Stacked 33.6 mm high with a twist of 15° from end to end, 96 of these sheets form the core of a servo motor's stator, which makes 960,000 a year. From the motor's axis, the stack is bonded into a 74 mm bore and surrounds a 44 mm rotor; it carries twelve coils, one to a tooth, laid by a winding needle 2.1 mm wide that enters from the bore. A 3 mm pin from the housing, with its tip at radius 35.5, keys the stack as it slides in, and two coil formers register on it with 1.2 mm pegs at radius 34.4, at 90°, 180° and 270° from that pin's groove, as it lies at each end of the stack; the field alternates at 200 Hz and the peak torque is 4.5 N m.

Iron loss at 200 Hz and the yearly number settle this part: 0.35 mm M270-35A strip, stamped in a progressive die. The strip carries its own bonding varnish, so the stack needs no welds that would short the sheets.

The outside is 73.9 mm, which leaves 0.1 mm on the diameter for the bond, and the 45 mm bore leaves 0.5 mm round the rotor. Teeth are 6 mm wide. The yoke is 3.45 mm, a little over half of that, because each tooth's flux divides two ways. Slot mouths of 2.8 mm let the needle through.

The notch for the pin is 3.3 mm wide. Twisted sheets form a slanting groove, in which a 3 mm pin needs about 3.1 mm. Notch and peg holes all lie behind teeth. Past a peg hole the flux still has 4.2 mm of iron, more than the yoke's 3.45 mm. The notch leaves less: 2.5 mm from its corner to the slot's, where the flux is up to 1.4 times as dense as in the rest of the yoke. This pinch is short and touches one tooth of the twelve, but it can add some cogging that the twist doesn't cancel, which has to be measured on the first motors. The notch also sets the twist when the sheets are stacked on a helical guide.

The model, in build123d:

```python
"""Stator lamination."""

from math import cos, radians, sin, sqrt
from build123d import *

stator_d = 74
slots = 12
sheet_t = 0.35
stator_bore, yoke_r, tooth_w = 45, 33.5, 6
tooth_neck_r, tip_r, slot_mouth = 23.9, 23.4, 2.8
bond_gap = 0.1  # taken off the stack's diameter, for the epoxy; a shrink fit that held when hot would overstretch the thin places in the housing's wall when cold
key_notch_w, key_notch_r, key_notch_corner = 3.3, 35.3, 0.3
film_gap = 0.06
peg_hole = 1.5
peg_r = 34.4
peg_angles = (90, 180, 270)


def polar(r, angle):
    return r * cos(radians(angle)), r * sin(radians(angle))


def slot_point(along, off):
    """A place beside a tooth, seen from the slot: X runs out along the middle of the slot."""
    c, s = polar(1, 180 / slots)
    return along * c + off * s, along * s - off * c


def flank(off):
    """Both ends of a line that runs so far off the middle of a tooth, from its neck to the yoke."""
    inset = off - tooth_w / 2
    return slot_point(tooth_neck_r + 0.6 * inset, off), slot_point(sqrt((yoke_r - max(inset - film_gap, 0)) ** 2 - off ** 2), off)


def slot_face(inset=0.0, mouth=True):
    """The slot on X, or what lies so far inside its walls."""
    neck, root = flank(tooth_w / 2 + inset)
    side = [(stator_bore / 2 - 1, slot_mouth / 2)] * mouth + [(tip_r + inset, slot_mouth / 2), neck, root]
    back = [(x, -y) for x, y in side]
    with BuildSketch() as slot:
        with BuildLine():
            Polyline(*back[::-1], *side)
            ThreePointArc(root, (yoke_r - max(inset - film_gap, 0), 0), back[-1])
        make_face()
    return slot.sketch


with BuildPart() as lamination:
    with BuildSketch():
        Circle((stator_d - bond_gap) / 2)
        Circle(stator_bore / 2, mode=Mode.SUBTRACT)
        with PolarLocations(0, slots, 180 / slots):
            add(slot_face(), mode=Mode.SUBTRACT)
        with Locations((key_notch_r, 0)):
            RectangleRounded(key_notch_w, key_notch_w, key_notch_corner, align=(Align.MIN, Align.CENTER), mode=Mode.SUBTRACT)
        with Locations(*[polar(peg_r, angle) for angle in peg_angles]):
            Circle(peg_hole / 2, mode=Mode.SUBTRACT)
    extrude(amount=sheet_t)

result = lamination.part
```
